A driver lifts this flap with one finger to reach a charging socket; a spring shuts it. Datum: socket axis, y up, z forward; mm.

- Frame: a round opening of radius 36.3, crossed by an upright slot 29.6 wide, front at z 47. The frame is 49.8 in radius and ends 46.2 above the axis. Its floor, z 32.5, is flat from radius 29.2 to 34.9.
- Hinge pin: 4 across, fixed in the frame, at y 40.5, z 40.5.
- Stops: lugs at x 9.5 to 14.8 each side, with flats from (y 43.5, z 35.5) to (44.6, 33.6). They must stop the flap at 106°.
- Spring: on the pin, 8.1 across and 17 long; one leg pushes the flap's back forward just above the pin.
- A soft ring seal is bonded to the flap and lands on the floor at radius 34.

Load: 50 N on the lower end when open; a hard push when shut. Outdoors, −25 to +45 °C. Make 20,000 a year.

Open, the flap is a lever: 50 N at 90 mm from the pin against stops only 6.9 mm from it. That makes 650 N, so the material is glass-filled nylon, injection moulded.

The plate is 2.2 thick: a disc of radius 35.7 with a strip that fills the slot, 0.6 clear. Its upper end holds the hinge and its lower end is the finger tab. The disc's rim is bevelled behind, so that it swings clear of the frame.

Two knuckles, 5 wide and bored 4.2, leave 18.4 between them for the spring. Behind each, a 45° flat meets the lug squarely at 106°; an edge contact would crush.

A round skirt, 29.2 to 31 in radius, reaches back to the floor. It carries the seal on its outside and takes a push on the shut flap, which would otherwise load the lip and pin. Ribs 6 deep tie the knuckles to it, and its root is rounded R0.9.

The model, in FreeCAD:

```python
"""Flap."""

import math
import FreeCAD as App
import Part
from FreeCAD import Vector

DRAFT = 1
PLAY = 0.2
FACE_Z = 30
COLLAR_R = 49.8
COLLAR_FLAT = 46
COLLAR_Z, FLOOR_Z = FACE_Z + 17, FACE_Z + 2.5
KEYHOLE_R, STRIP_W, SEAM = 36, 29, 0.6
FLAP_T = 2.2
FLAP_LAND = 0.8
FLAP_BEVEL = 1.6
SKIRT_R = (29.2, 31)
SKIRT_ROOT = 0.9
HINGE_Y = 40.5
HINGE_Z = COLLAR_Z - 6.5
PIN_D = 4
KNUCKLE_W, KNUCKLE_R, KNUCKLE_RIB, HEEL = 5, 4.6, 6, 1.5

ORIGIN, X_AXIS, Z_AXIS = Vector(0, 0, 0), Vector(1, 0, 0), Vector(0, 0, 1)


def drafted(x0, y0, x1, y1, z0, z1):
    """The rectangle at z0, drawn down to z1 and narrowing on the way."""
    depth = z0 - z1
    lean = depth * math.tan(math.radians(DRAFT))
    block = Part.makeWedge(x0, 0, y0, y0 + lean, x0 + lean,
                           x1, depth, y1, y1 - lean, x1 - lean)
    return block.rotated(ORIGIN, X_AXIS, -90).translated(Vector(0, 0, z0))


def band(r0, r1, z0, z1):
    """A ring that narrows from z0 down to z1."""
    height = z0 - z1
    lean = height * math.tan(math.radians(DRAFT))
    outer = Part.makeCone(r1 - lean, r1, height, Vector(0, 0, z1))
    inner = Part.makeCone(r0 + lean, r0, height, Vector(0, 0, z1))
    return outer.cut(inner)


under, edge, half = COLLAR_Z - FLAP_T, KEYHOLE_R - SEAM / 2, (STRIP_W - SEAM) / 2

strip = Part.makeBox(2 * half, COLLAR_R + COLLAR_FLAT, FLAP_T, Vector(-half, -COLLAR_R, under))
strip = strip.common(Part.makeCylinder(COLLAR_R, FLAP_T, Vector(0, 0, under)))

# the rim is bevelled behind, to swing clear of the frame
disc = Part.makeCone(edge - FLAP_BEVEL, edge, FLAP_T - FLAP_LAND, Vector(0, 0, under))
disc = disc.fuse(Part.makeCylinder(edge, FLAP_LAND, Vector(0, 0, COLLAR_Z - FLAP_LAND)))
disc = disc.rotated(ORIGIN, Z_AXIS, 90)  # seam inside the strip

flap = strip.fuse(disc).removeSplitter()
flap = flap.makeFillet(0.4, [e for e in flap.Edges if e.CenterOfMass.z > COLLAR_Z - 0.01])

skirt = band(SKIRT_R[0], SKIRT_R[1], under, FLOOR_Z)
flap = flap.fuse(skirt.rotated(ORIGIN, Z_AXIS, 70))  # seam inside a knuckle rib
root = [e for e in flap.Edges
        if isinstance(e.Curve, Part.Circle)
        and abs(e.CenterOfMass.z - under) < 0.01
        and e.Curve.Radius < SKIRT_R[1] + 0.01]
flap = flap.makeFillet(SKIRT_ROOT, root)

knuckles = []
for x in (-half, half - KNUCKLE_W):
    # the ribs tie the knuckles to the skirt
    knuckles.append(drafted(x, SKIRT_R[0] - 3, x + KNUCKLE_W, HINGE_Y, under, under - KNUCKLE_RIB))
    bottom = HINGE_Z - KNUCKLE_R
    knuckle = drafted(x, HINGE_Y - KNUCKLE_R, x + KNUCKLE_W, COLLAR_FLAT - HEEL, under, bottom)
    ends = [e for e in knuckle.Edges
            if e.CenterOfMass.z < bottom + 0.01 and e.BoundBox.YLength < 0.01]
    knuckles.append(knuckle.makeFillet(KNUCKLE_R - 0.6, ends))
flap = flap.multiFuse(knuckles).removeSplitter()

# the bevel behind each knuckle that stops the flap
for x in (-half, half - KNUCKLE_W - SEAM):
    heel = Part.makePolygon([
        Vector(x, COLLAR_FLAT, under),
        Vector(x, COLLAR_FLAT, under + HEEL),
        Vector(x, COLLAR_FLAT - HEEL, under),
        Vector(x, COLLAR_FLAT, under),
    ])
    flap = flap.cut(Part.Face(heel).extrude(Vector(KNUCKLE_W + SEAM, 0, 0)))

pin = Part.makeCylinder((PIN_D + PLAY) / 2, STRIP_W, Vector(-STRIP_W / 2, HINGE_Y, HINGE_Z), X_AXIS)
flap = flap.cut(pin)

result = flap
Part.show(result)
```
